This is the foot of a robot's upper frame, one on each side. It sits on a chassis beam, in an opening of the deck. Datum: the 8 mm guide pin in the beam; x points outward, y to the rear.

- Beam: 30 mm wide, centred on x = 0, its top 8 mm below the deck's surface. M8 threads at (0, ±30).
- Deck opening: x from −17 to 40, y from −44 to 52. The top should lie flush with the deck for wiping.
- A steel tab, 8 × 40 mm, is welded on at (26.5, −18).
- A cable plug, 10 × 26 mm, passes through at (26.5, 27). Its M3 screws are at y = 9.5 and 44.5.
- The frame may be 1.5 mm out in width on each side.
- Load: 250 N down and 50 N m fore and aft, through the tab.
- 600 a year, preferably one part for both sides.

Flush with the deck, on a beam 8 mm lower: that fixes an 8 mm plate. Mild steel suits the weld to the tab, and laser cutting makes the whole outline, 47 × 92 mm.

The frame's error in width goes into the holes. The M8 screws get 11 mm holes, and the guide pin a slot of 11 × 8.5 mm along x. The pin still places the foot fore and aft within 0.25 mm.

The plug passes through a notch open to the outer edge, with 0.5 mm around the plug. Two M3 threads beside it take its screws.

The tab stands 11.5 mm outside the beam's edge. Its 50 N m acts as about 1,850 N up and down at the tab's ends. The end pressed down bends the plate over the beam's edge with 21 N m. The end pulled up lifts off that edge, and only the tightened M8 screw holds it: from the edge of its 16 mm washer the lever is 18.5 mm, which bends the 24 mm of plate ahead of the tab's middle with 34 N m. That is about 134 MPa, against a yield of 235.

All holes go straight through, so the plate turned over serves the other side.

CAD program (OpenSCAD, mm):

```openscad
// Frame sole. The left one, flush with the deck; turned over, it is the right one. Both are bolted to the welding fixture.
//
// Drawn in the robot's coordinates: x = 0 is the robot's middle, the guide pin stands at (185, 123), and z = 0 is the underside, on the beam.

$fn = 96;
eps = 0.01;

UPRIGHT_IN_X = 204;
BEAM_X = 185;
// the frame's feet; their holes take up the weldment's error in width
SOLE_XS = [172, 219];
SOLE_YS = [81, 173];
SOLE_T = 8;
SOLE_PLAY = 1.5;
SOLE_SCREW_YS = [93, 153];
GUIDE_Y = 123;
GUIDE_PIN = [8, 20];
FOOT_PLUG_Y = 150;
FOOT_PLUG = [10, 26];
FOOT_PLUG_PITCH = 35;
TUBE_THIN = 15;

FRAME_X = UPRIGHT_IN_X + TUBE_THIN / 2;


module oblong(width, height, r) {
    offset(r)
        square([width - 2 * r, height - 2 * r], center = true);
}


module slot(length, d) {
    hull()
        for (s = [-1, 1])
            translate([s * (length - d) / 2, 0])
                circle(d = d);
}


// Holes down through the sole.
module holes(places, d) {
    for (p = places)
        translate([p[0], p[1], -eps])
            cylinder(d = d, h = SOLE_T + 2 * eps);
}


module sole() {
    width = FOOT_PLUG[0];
    length = FOOT_PLUG[1];

    difference() {
        linear_extrude(SOLE_T)
            difference() {
                translate([(SOLE_XS[0] + SOLE_XS[1]) / 2, (SOLE_YS[0] + SOLE_YS[1]) / 2])
                    oblong(SOLE_XS[1] - SOLE_XS[0], SOLE_YS[1] - SOLE_YS[0], 3);
                translate([FRAME_X + width / 2, FOOT_PLUG_Y])
                    oblong(2 * width + 1, length + 1, 2);
                translate([BEAM_X, GUIDE_Y])
                    slot(GUIDE_PIN[0] + 2 * SOLE_PLAY, GUIDE_PIN[0] + 0.5);
            }
        holes([for (y = SOLE_SCREW_YS) [BEAM_X, y]], 8 + 2 * SOLE_PLAY);
        holes([for (s = [-1, 1]) [FRAME_X, FOOT_PLUG_Y + s * FOOT_PLUG_PITCH / 2]], 3);
    }
}


sole();
```
